Background: a flap on a pallet truck's back plate is pushed in by the arriving pallet, and a proximity switch notices it. This piece holds the switch.

Requirements, in mm from the switch's axis, which runs parallel to the plate:
- The plate's face lies 14 away.
- The switch is an M12 × 1 barrel, 45 long and 25 g, with one lock nut, 18 across flats.
- The switch must be set along its axis to a gap of 2 from the flap's flange, and stay there.
- The flap's inside comes as near as 33 on the side away from the plate.
- Knocks from pallets shake the plate; dry indoor air.
- 300 a year.

The switch weighs next to nothing, so what counts is that its gap stays put. A small plate standing square on the back plate does that: 6 mm S235, cut by laser and welded along its 26 mm foot.

The hole is tapped M12 × 1. The switch screws in to the right gap, 1 mm a turn, and its single nut locks it against the lug. Six millimetres give six turns of thread.

The lug ends 13 mm beyond the axis, which backs the whole nut, 10.4 to its corners, and stays 20 clear of the flap. The free corners are rounded to R8.

CAD program (CadQuery, mm):

```python
"""Switch lug."""

import cadquery as cq

HEEL = 228
FLAP_HALF = 120
FLAP_T = 2
FLAP_LUG_T = 6
FLAP_SWITCH = (FLAP_T + 2 - FLAP_HALF, HEEL + 14, 140)

foot = HEEL - FLAP_SWITCH[1]
lug = (
    cq.Workplane("YZ")
    .polyline([(foot, -13), (13, -13), (13, 13), (foot, 13)])
    .close()
    .extrude(FLAP_LUG_T / 2, both=True)
    .edges("|X and >Y")
    .fillet(8)
    .faces(">X")
    .workplane(origin=(0, 0, 0))
    .hole(12)
)

result = lug
```
